A show drone's lamp hangs under its hull, in air stirred by four rotors. This part cools the LEDs and holds the globe. Zero is the plane that the LED board's soft pad presses on; the light's upright axis is the centre.

Above: the hull at +8.2 mm, and a plastic mounting plate 41.2 across whose underside is at +5.1. At its screws the plate has ears out to 24.1 radius, each with a 4.8 post down to +2. Plate and LED board share three 2.2 mm screws at 21.5 radius, 120 degrees apart. Three spring pins, 4 apart in a row, pass through the centre. The light turns 28 degrees round them to lock, clockwise from below, and their row then points at one of the screws.

Below: the LED board, 51 across, drawing up to 26 W. Its pad is 0.5 thick and should be squeezed to 0.4. The plastic globe's neck is 58 across, with a 59.2 bead from −1.2 to −2.6. A soft ring lies above the bead. The globe must go on without loose fasteners and stay centred.

Crews twist the whole light by hand, against 0.2 N m, sometimes with wet gloves. We'll build 2,000 a year.

Most of the heat from 26 W inside a closed globe has to leave through its collar, so the collar is metal. Die-cast A380 gives thin fins, snap barbs and a flat seat in one shot, and 2,000 a year carries the tool.

A 2 mm deck, 64 across, spreads the heat outward. On it stand 39 radial fins, 1.5 thick, 5.8 high and 9.9 long, with about 45 cm² on their flanks. They end 0.4 under the hull. Gaps in the ring of fins leave room at the three screws.

Three barbs reach in to 29.1 radius, 0.5 under the globe's bead. A window in the deck above each lets the mould form it without a slide. A rib opposite each barb meets the bead's edge, so the globe can't slide off a barb sideways.

Lands 0.4 high round the screw holes set the pad's squeeze. Upright ribs round the rim give wet gloves a grip. The casting is tumbled and painted black, but the LED seat stays bare for contact.

CAD program (CadQuery, mm):

```python
"""Heat sink. The light's ribbed collar: its fins stand open in the air that the rotors stir, and its skirt holds the globe.

Heights count from the ground under the standing drone: the brief's zero plane is SINK_Z, at z = 60.8.
"""

import math
import cadquery as cq

WALL = 1.5
LED_GAP = 0.4
COLLAR_D, COLLAR_Z, COLLAR_TOP = 64, 57, 68.9
FIN_PITCH, FIN_T = 8, 1.5  # degrees, and mm at the root
GLOBE_NECK_R = 29
BEAD_R = 29.6
BEAD_Z = 58.2
TWIST = 28
PLATE_R = 20.6
BARB_ANGLES, LED_SCREW_R, SINK_Z, SINK_T, CONTACT_PITCH = (90, 210, 330), 21.5, 60.8, 2, 4
UP, DOWN = (0, 0, 1), (0, 0, -1)


def tan(angle):
    return math.tan(math.radians(angle))


def polar(r, angle):
    return r * math.cos(math.radians(angle)), r * math.sin(math.radians(angle))


def oblong(w, h, r=0):
    sketch = cq.Sketch().rect(w, h)
    return sketch.vertices().fillet(r) if r else sketch


def pad(plane, w, h, depth, r, draft):
    """A block or pocket that stands on the plane and narrows by its draft."""
    less = 2 * depth * tan(draft)
    end = oblong(w - less, h - less, r).moved(cq.Location(cq.Vector(0, 0, depth)))
    return cq.Workplane(plane).placeSketch(oblong(w, h, r), end).loft(ruled=True)


def peg(at, way, d, length, draft):
    """A round boss or hole that starts at a point and narrows by its draft."""
    return cq.Solid.makeCone(d / 2, d / 2 - length * tan(draft), length, cq.Vector(*at), cq.Vector(*way))


def turned(points, start=0, arc=360):
    """A profile of (radius, z) revolved about the upright axis."""
    profile = cq.Workplane("XZ").polyline(points).close()
    return profile.revolve(arc, (0, 0, 0), (0, 1, 0)).rotate((0, 0, 0), (0, 0, 1), start)


LED_SCREWS = [polar(LED_SCREW_R, angle) for angle in BARB_ANGLES]


def radial(r, angle, z, way=UP):
    """A level plane at a radius, with its x pointing outward."""
    return cq.Plane(origin=(*polar(r, angle), z), xDir=(*polar(1, angle), 0), normal=way)


def barb_window(angle):
    return pad(radial(COLLAR_D / 2 - 2.4, angle, SINK_Z + SINK_T, DOWN), 2.2, 9, SINK_Z + SINK_T - BEAD_Z, 0, 2)


r, deck, root = COLLAR_D / 2, SINK_Z + SINK_T, PLATE_R + 1.2
sink = turned([(0, SINK_Z), (r - 1.7, SINK_Z), (r - WALL, COLLAR_Z), (r, COLLAR_Z), (r - 0.2, deck), (0, deck)])

# grip ribs
grip = peg((0, 0, 0), UP, 1.8, 5, 2)
sink = sink.union(
    cq.Workplane("XY", origin=(0, 0, COLLAR_Z))
    .polarArray(r - 0.3, BARB_ANGLES[0] + FIN_PITCH / 2, 360, 360 // FIN_PITCH)
    .eachpoint(lambda loc: grip.moved(loc), True)
)

# fins, in a row between each two barbs
fin = pad(cq.Plane.XY(), r - 0.3 - root, FIN_T, COLLAR_TOP - 0.3 - deck, 0.4, 1.5).val()
fin_count = 120 // FIN_PITCH - 2
for barb_angle in BARB_ANGLES:
    sink = sink.union(
        cq.Workplane("XY", origin=(0, 0, deck))
        .polarArray((root + r - 0.3) / 2, barb_angle + FIN_PITCH * 1.5, FIN_PITCH * (fin_count - 1), fin_count)
        .eachpoint(lambda loc: fin.moved(loc), True)
    )

# way of the contact pins
sink = sink.cut(pad(radial(0, 90 + TWIST / 2, deck, DOWN), 2 * CONTACT_PITCH + 4, 5.5, SINK_T, 2, 2))

# barbs for the globe under their windows, and lands that set the LED pad's squeeze
tip = GLOBE_NECK_R + 0.1
barb = [(r - 1.2, COLLAR_Z), (r - 1.2, BEAD_Z), (tip, BEAD_Z), (tip, BEAD_Z - 0.3), (BEAD_R + 0.2, COLLAR_Z)]
rib = [(r - 1.2, COLLAR_Z), (r - 1.2, SINK_Z), (BEAD_R, SINK_Z), (BEAD_R + 0.1, BEAD_Z), (r - WALL, COLLAR_Z)]
for angle, (x, y) in zip(BARB_ANGLES, LED_SCREWS):
    sink = (
        sink.union(turned(barb, angle - 7, 14))
        .union(turned(rib, angle + 180 - 3, 6))  # a rib across from each barb keeps the bead over it
        .cut(barb_window(angle))
        .union(peg((x, y, SINK_Z), DOWN, 5, LED_GAP, 2))
        .cut(peg((x, y, deck), DOWN, 2.7, SINK_T + LED_GAP, 2))
    )

result = sink
```
